A cast aluminium robot arm has a long window in its side, through which fitters reach the cable plugs. Please design what closes it. It must keep hands, carton corners and dust off the plugs, and take a 500 N push anywhere. It needn't be splash-tight.

Datum is the elbow axis, x along the arm and z up. The window lies in a flat milled face. It is a four-sided opening with rounded corners, whose edges run 23 mm inside the lines joining (368, 48), (1064, 6), (1064, 122) and (368, 205). The milled face reaches 3 mm outside those lines. Six M6 threads, 12 mm deep, are at (410, 183), (425, 59), (730, 40), (730, 148), (1045, 95) and (1032, 28).

The robots are hired out, and these windows are opened often by different people. We make 400 a year.

The seat is flat, so a flat plate closes the window without any bend. I choose 3 mm S235 sheet, laser-cut and painted.

The push decides the thickness. The window is about 110 mm high at its wide end. If a strip 100 mm wide carries 500 N across it, the moment is 500 x 110/4 = 13,750 N mm. Over a section modulus of 100 x 3²/6 = 150 mm³, that is 92 MPa, against a yield of 235.

The outline follows the given four corners, rounded to 52 mm. It overlaps the window by 23 mm along the sides, and the milled face shows 3 mm beyond it, so no edge overhangs to catch a carton.

Six holes lie over the arm's M6 threads. The pattern isn't symmetrical, so the cover can't go on the wrong way round. Plain 6.6 mm holes let the screws drop out when the cover comes off, and on hired robots they'll soon be lost or swapped for longer ones. So the six holes are cut to 5 mm and tapped M6, for captive screws 14 mm long whose first 7 mm under the head are thinned to 4.5 mm. Through the 3 mm sheet they reach 11 mm into the arm's 12 mm threads, and hold there by 7 mm of thread. A screw backs out by 7 - 3 = 4 mm before its thread meets the cover's. But it must rise by 11 mm to leave the arm. Fitters must therefore slacken all six by three turns, draw the cover out against their heads, and do this four times, which makes 12 mm. The screws then hang loose in the cover. One that is taken out by itself runs into the cover's thread, where it may jam, or be turned right through and lost. The screws go back in the same way, three turns at a time.

The outer edge is broken by 0.5 mm on both faces before painting, because fitters handle it. The six threads are kept free of paint.

The part in FreeCAD (millimetres):

```python
"""Long cover, drawn flat from the elbow axis: x along the arm, y up (the brief's z), z outward from the milled face."""

import FreeCAD as App
import Part
from FreeCAD import Vector

M6_CORE = 5  # the screw holes are cut to this and tapped M6, so that they hold captive screws
SHEET = 3
LONG_COVER = [(368, 48, 52), (1064, 6, 52), (1064, 122, 52), (368, 205, 52)]  # x, y, corner radius
LONG_COVER_SCREWS = [(410, 183), (425, 59), (730, 40), (730, 148), (1045, 95), (1032, 28)]

points = [Vector(x, y, 0) for x, y, radius in LONG_COVER]
cover = Part.Face(Part.makePolygon(points + points[:1])).extrude(Vector(0, 0, SHEET))
for x, y, radius in LONG_COVER:
    middle = Vector(x, y, SHEET / 2)
    cover = cover.makeFillet(radius, [e for e in cover.Edges if e.CenterOfMass.distanceToPoint(middle) < 0.01])

rims = [e for e in cover.Edges if abs(e.CenterOfMass.z - SHEET / 2) > SHEET / 4]
cover = cover.makeChamfer(0.5, rims)  # fitters handle the outer edge

screws = [Part.makeCylinder(M6_CORE / 2, SHEET + 2, Vector(x, y, -1)) for x, y in LONG_COVER_SCREWS]
cover = cover.cut(screws)

result = cover
Part.show(result)
```
